Closing the back of a 14 mm square motor, this part clamps the stator stack and centres the rear bearing in the stator's 7.7 H6 bore, because the rotor has only 0.04 mm of radial gap. Taking the stack's rear face as datum, the bearing, 6 mm outside and 2.5 mm wide, lies from 0.4 mm inside the bore to 2.1 mm behind it and must slide; a wave spring, 5.8 mm outside, 4.8 mm inside and 1.6 mm high when fitted, presses on it with up to 5.8 N, and the rotor's end comes to 2.3 mm inside the bore. Eight-sided coil and terminal mouldings, 12.7 mm across flats with an 8 mm bore at the narrowest, reach 6.1 mm back, with a lead clamp 6.8 mm wide at one side and tabs 5.7 mm wide at the other three, all out to the motor's sides; four M1.6 tie screws on an 11 mm square seat their 2.8 × 1 mm heads at 8 mm, all within 9.4 mm, for 3,000 light motors a year.

Spigot and bearing seat have to be concentric, so both are turned in one chucking, the 6 mm H6 seat within 0.018 mm of the spigot. The rest is milled from 6061-T6 bar, for low mass, and painted black with the fits masked.

The spigot is 7.69 mm j6 and enters the bore by 1.4 mm, which leaves 0.9 mm to the rotor. Its wall round the seat is 0.85 mm. The seat's floor lies 3.7 mm behind the stack, and a 4.6 mm hole through it leaves a 0.7 mm land for the spring.

Behind the bore the hub is 7.8 mm, 0.1 mm clear of the mouldings. Posts 13 mm apart clear them by 0.15 mm, and 7.1 mm windows pass the clamp and the tabs. The plate is 3.1 mm thick. Corner notches 1.4 mm deep sink the screw heads 0.4 mm below the rear face.

CAD program (CadQuery, mm):

```python
"""Rear cap. z = 0 is its rear face and z runs forward: the stack's rear face lies at z = REAR_L, 9.4.
ROTOR_AT, MAGNET_AT, ROTOR_END, REAR_BEARING_AT and WAVE_AT count rearward from the motor's front face."""

import cadquery as cq

FRAME = 14
BODY_L = 30
CAP_CHAMFER = 0.8
EDGE_BREAK = 0.2
LEAD_IN = 0.3
BOLT_PITCH = 11  # the tie screws stand in line with the NEMA 6 mounting holes
BOLTS = [(x * BOLT_PITCH / 2, y * BOLT_PITCH / 2) for x, y in ((1, 1), (-1, 1), (-1, -1), (1, -1))]
BOLT_HOLE = 1.7
SHEET, SHEETS = 0.2, 78
STACK_L = SHEET * SHEETS
BORE = 7.7
FRONT_L = 5
REAR_L, REAR_PLATE, REAR_WINDOW = BODY_L - FRONT_L - STACK_L, 3.1, 7.1
NOTCH_R, NOTCH_DEPTH, NOTCH_FILLET = 1.7, 1.4, 0.2
POCKET = 13  # between opposite posts: room for the coil formers
SPIGOT_D, SPIGOT_ENTRY = BORE - 0.01, 1.4
HUB_D, SPIGOT_RUN_OUT, REAR_HOLE = 7.8, 0.2, 4.6
REAR_BEARING = (2, 6, 2.5, 3.2, 4.9)  # MR62ZZ
WAVE_H = 1.6  # 2.54 when free; it presses with 1.6 to 5.8 N over the 0.54 each way that the lengths add up to
ROTOR_SHEETS = 24
MAGNET_T = 1.5
SPACER_L = 2.4
FRONT_GAP = 0.3  # from the front bearing's spigot, which enters the bore as far as this one, to the rotor; behind the rotor 0.9 is left, for lengths that add up to 0.54
ROTOR_AT = FRONT_L + SPIGOT_ENTRY + FRONT_GAP
MAGNET_AT = ROTOR_AT + ROTOR_SHEETS * SHEET
ROTOR_END = MAGNET_AT + MAGNET_T + ROTOR_SHEETS * SHEET
REAR_BEARING_AT = ROTOR_END + SPACER_L
WAVE_AT = REAR_BEARING_AT + REAR_BEARING[2]
REAR_SEAT_FLOOR = BODY_L - WAVE_AT - WAVE_H


def cap_blank(length, plate, window):
    """A square plate with four corner posts."""
    blank = (
        cq.Workplane("XY")
        .rect(FRAME, FRAME)
        .extrude(length)
        .edges("|Z")
        .chamfer(CAP_CHAMFER)
        .faces("<Z")
        .edges()
        .chamfer(EDGE_BREAK)
    )
    pocket = (
        cq.Workplane("XY", origin=(0, 0, plate))
        .rect(POCKET, POCKET)
        .extrude(length)
        .rotate((0, 0, 0), (0, 0, 1), 45)
    )
    window_x = cq.Workplane("XY", origin=(0, 0, plate)).rect(window, FRAME).extrude(length)
    window_y = cq.Workplane("XY", origin=(0, 0, plate)).rect(FRAME, window).extrude(length)
    return blank.cut(pocket.union(window_x).union(window_y))


notch = (
    cq.Workplane("XY", origin=(BOLT_PITCH / 2 - NOTCH_R, BOLT_PITCH / 2 - NOTCH_R, 0))
    .box(4 * NOTCH_R, 4 * NOTCH_R, NOTCH_DEPTH, centered=False)
    .edges("|Z")
    .fillet(NOTCH_R)
    .faces(">Z")
    .edges()
    .fillet(NOTCH_FILLET)
)

hub = cq.Workplane("XY").circle(HUB_D / 2).extrude(REAR_L - SPIGOT_RUN_OUT)
spigot = cq.Workplane("XY").circle(SPIGOT_D / 2).extrude(REAR_L + SPIGOT_ENTRY)
rear_hole = cq.Workplane("XY").circle(REAR_HOLE / 2).extrude(REAR_L)
# H6: the rear bearing slides in it
seat = cq.Workplane("XY", origin=(0, 0, REAR_SEAT_FLOOR)).circle(REAR_BEARING[1] / 2).extrude(REAR_L)
bolt_holes = cq.Workplane("XY").pushPoints(BOLTS).circle(BOLT_HOLE / 2).extrude(REAR_L)

cap = (
    cap_blank(REAR_L, REAR_PLATE, REAR_WINDOW)
    .union(hub)
    .union(spigot)
    .cut(rear_hole)
    .cut(seat)
    .faces(">Z")
    .edges()
    .chamfer(LEAD_IN)
)
for i in range(4):
    cap = cap.cut(notch.rotate((0, 0, 0), (0, 0, 1), 90 * i))

result = cap.cut(bolt_holes)
```
